A vacuum dock's dust bag hangs by a stiff card, 74.2 mm wide, 80 mm long and 2 mm thick, which the owner slides down along a flat ABS wall. Two of these parts, one at each edge, guide the card and hold its near face 1.5 mm from the wall, where it squeezes a 2.2 mm foam ring round the air inlet. Foam and suction together push the card away from the wall with about 15 N a side; 120,000 parts are needed a year.

The card needs the same grip all along its edge, so one constant section does the job: a Z-shaped ABS profile, extruded and sawn to 60 mm. It needs no mould of its own, and ABS bonds well to the ABS wall. The same piece, turned end for end, serves the other edge.

All three legs are 1.6 mm thick. The foot is 6.7 mm wide and gives 400 mm² for glue. The lip's inner face stands 3.6 mm from the wall; the card's far face lies at 3.5 mm, so it slides with 0.1 mm to spare and still presses the foam. At the side there is 0.2 mm of play, and the lip covers 4.1 mm of the card.

With the load at the lip's very tip, 15 N × 5.1 mm bends the middle leg, whose section of 60 × 1.6 mm sees 3 MPa, which ABS carries easily.

The part in build123d (millimetres):

```python
"""Bag rail."""

from build123d import *

DRAFT = 0.6


def outline(points, r=0):
    """A polygon; a third number in a point is that corner's own radius."""
    with BuildSketch() as sketch:
        with BuildLine():
            Polyline(*(p[:2] for p in points), close=True)
        make_face()
        for p in points:
            if radius := p[2] if len(p) > 2 else r:
                fillet(sketch.vertices().sort_by_distance((p[0], p[1], 0))[0], radius)
    return sketch.sketch


def prism(sketches, start, end, lean=DRAFT, along="z"):
    """Sketches extruded from start to end, their sides leaning in by lean. Along x a sketch lies in (y, z), along y in (x, z)."""
    plane, sign = {"z": (Plane.XY, 1), "x": (Plane.YZ, 1), "y": (Plane.XZ, -1)}[along]
    base, solids = plane.offset(sign * start), []
    way = plane.z_dir * sign * (end - start)
    for sketch in sketches if isinstance(sketches, list) else [sketches]:
        for face in sketch.faces():
            solid = Solid.extrude(base * face, way)
            if lean:
                flanks = [f for f in solid.faces() if abs(f.normal_at().dot(plane.z_dir)) < 0.5]
                solid = solid.draft(flanks, Plane(base.origin, z_dir=way), lean)
            solids.append(solid)
    return solids


def pad(sketches, start, end, lean=DRAFT, along="z"):
    add(prism(sketches, start, end, lean, along))


CARD_GAP = 1.5
RAIL_LENGTH = 60


def rail_section():
    slot_y = -CARD_GAP - 2.1
    return outline([(44, 0), (37.3, 0), (37.3, slot_y), (33, slot_y), (33, slot_y - 1.6), (38.9, slot_y - 1.6), (38.9, -1.6), (44, -1.6)])


with BuildPart() as part:
    pad(rail_section(), -RAIL_LENGTH / 2, RAIL_LENGTH / 2, 0)

result = part.part
```
